The nose of a two-wheel robot car rests on one idle roller, which rolls when the car drives ahead and must skid sideways when it turns. It runs on a fixed acetal pin of 3.5 mm, parallel to the wheel axle and 6 mm above the floor, between two cheeks 20 mm apart, which reach down to 2 mm above the floor. A wall stands 7.8 mm behind the pin's axis, and the board is 8.9 mm above it. The roller normally carries about 0.8 N, and 15 N when a user pushes the controller into the car. It crosses smooth floors and the edges of mats, unlubricated. 20,000 are needed a year.

Skidding decides the material: polypropylene slides easily on floors, and runs dry on an acetal pin. The roller is injection moulded and parted at its largest diameter, with a core pin from each half for the bore.

The radius is 6 mm, from the pin's height, which leaves 1.8 mm to the wall behind. The length of 19 mm leaves 0.5 mm to each cheek. I make it a barrel: a nearly flat band 4 mm wide touches the floor, and from there it falls to 3.4 mm radius near the ends. In a sideways skid the sloping end climbs a mat's edge, where a plain cylinder would catch on it. That holds for mats thinner than the 2 mm gap under the cheeks: a thicker one meets a cheek first and can stop the skid.

The bore is 3.75 mm in the middle, 0.25 mm over the pin, and opens slightly towards both ends with the draft. The price of a solid barrel is a wall about 4 mm thick, so it cools slowly and may sink a little.

The part in FreeCAD (millimetres):

```python
"""Roller, stood on end: z is its axis, which lies level in the car, and the origin is at its middle."""

import math
import FreeCAD as App
import Part
from FreeCAD import Vector

DRAFT = 0.8
LEAN = math.tan(math.radians(DRAFT))
ROLLER_R = 6
ROLLER_END_R = 3.4
ROLLER_L = 19
ROLLER_BAND = 4
PIN_D = 3.5
ROLLER_PLAY = 0.25


def outline(corners):
    """A face on the XZ plane from corners (x, z) or (x, z, radius)."""
    points, ends = [Vector(c[0], 0, c[1]) for c in corners], []
    for k, corner in enumerate(corners):
        p, r = points[k], corner[2] if len(corner) > 2 else 0
        if not r:
            ends.append((p, None, p))
            continue
        a = (points[k - 1] - p).normalize()
        b = (points[(k + 1) % len(points)] - p).normalize()
        half = a.getAngle(b) / 2
        reach = r / math.tan(half)
        middle = p + (a + b).normalize() * (r / math.sin(half) - r)
        ends.append((p + a * reach, middle, p + b * reach))
    edges = []
    for (start, middle, end), following in zip(ends, ends[1:] + ends[:1]):
        if middle is not None:
            edges.append(Part.Arc(start, middle, end).toShape())
        if (following[0] - end).Length > 1e-6:
            edges.append(Part.LineSegment(end, following[0]).toShape())
    return Part.Face(Part.Wire(edges))


def turned(profile):
    """A solid revolved about z from corners (r, z)."""
    solid = outline(profile).revolve(Vector(0, 0, 0), Vector(0, 0, 1), 360)
    if solid.Volume < 0:
        solid.reverse()
    return solid


bore, end = (PIN_D + ROLLER_PLAY) / 2, ROLLER_L / 2
half = [(bore + end * LEAN, end - 0.3), (bore + 0.4, end), (ROLLER_END_R, end, 0.5), (ROLLER_R - 0.03, ROLLER_BAND / 2, 6)]
roller = turned([(bore, 0), *half, (ROLLER_R, 0), *[(r, -z, *rest) for r, z, *rest in reversed(half)]])

result = roller
Part.show(result)
```
